- Turns both rear wheels of a model tractor and carries its weight.
- Datum: the tractor's centreline; the sides are alike unless stated.
- Ball bearings with a 4 mm bore are centred at ±31.2 mm.
- Wheel hubs: a round 4.05 mm bore from 47.5 to 51 mm, then a 3.01 mm D bore, its flat 1.01 mm from the axis, out to 56 mm. The wheels must be clamped without play and come off with a spanner.
- A belt pulley with a 4 mm bore sits on one side, with an M2.5 set screw at +14.9 mm.
- Worst load: 42 N up at each wheel, as far out as 60 mm, when a hand leans on the seat.
- Torque: 0.05 N m running, 0.16 N m at stall.
- Dry indoor use; 2,000 a year.

Bending rules here. With 42 N at 60 mm and the bearing at 31.2 mm, the whole middle of the axle carries 1,210 N mm. The weakest place is the flat for the pulley's set screw, 0.5 mm deep, where 5.2 mm³ remains: 233 MPa. Cold-drawn 303 has 400 MPa proof stress, so the bar needs no hardening.

The middle is 3.99 mm in diameter, to slip through the bearings. At ±51 mm it steps down to 2.99 mm. The hub's inner step seats on that shoulder, and an M3 lock nut clamps it there, metal to metal. The hub's round bore has 0.06 mm of play on the middle, the D bore only 0.02 mm on the end, so the thinner end takes the weight first. At the shoulder, 42 N at 60 mm bends it with 378 N mm; beside its flat 1.99 mm³ remains: 190 MPa, which the bar also bears.

A flat along each end drives the hub's D bore, so torque does not depend on the nut's grip. Threads start at 55 mm, just inside the hub's outer face, and the axle ends at 61.4 mm, beyond the nut.

It is turned at both ends, then ground centreless.

The part in CadQuery (millimetres):

```python
"""Rear axle."""

import cadquery as cq

REAR_X = 43
SHAFT_D, SHAFT_FLAT, AXLE_D, AXLE_FLAT = 3, 1, 4, 1.5  # flats: from the axis
SLIP = 0.01  # off a shaft in a ball bearing
PULLEY_X = 12.6


def shaft(steps, bore=0, edge=0.2):
    """The (radius, z) corners of a turned piece, from its steps (diameter, from, to); both ends are chamfered."""
    corners = [(d / 2, z) for d, *ends in steps for z in ends]
    (r0, z0), (r1, z1) = corners[0], corners[-1]
    return [(bore / 2, z0), (r0 - edge, z0), (r0, z0 + edge), *corners[1:-1], (r1, z1 - edge), (r1 - edge, z1), (bore / 2, z1)]


HUB_SEAT = 8
AXLE_TIP = 61.4
JOURNAL = SHAFT_D - SLIP
AXLE_SHOULDER = REAR_X + HUB_SEAT
REAR_AXLE = shaft([(JOURNAL, -AXLE_TIP, -AXLE_SHOULDER), (AXLE_D - SLIP, -AXLE_SHOULDER, AXLE_SHOULDER), (JOURNAL, AXLE_SHOULDER, AXLE_TIP)], edge=0.35)
PULLEY_SCREW = PULLEY_X + 2.3  # the pulley's set screw, tightened before the belt goes on
AXLE_FLATS = [
    (-AXLE_TIP, -AXLE_SHOULDER, SHAFT_FLAT),
    (AXLE_SHOULDER, AXLE_TIP, SHAFT_FLAT),
    (PULLEY_SCREW - 2.2, PULLEY_SCREW + 2.2, AXLE_FLAT),
]

piece = cq.Workplane("XZ").polyline(REAR_AXLE).close().revolve(360, (0, 0, 0), (0, 1, 0))
for start, end, height in AXLE_FLATS:
    piece = piece.cut(
        cq.Workplane("XY", origin=(0, height, start))
        .box(10, 5 - height, end - start, centered=(True, False, False))
    )

result = piece
```
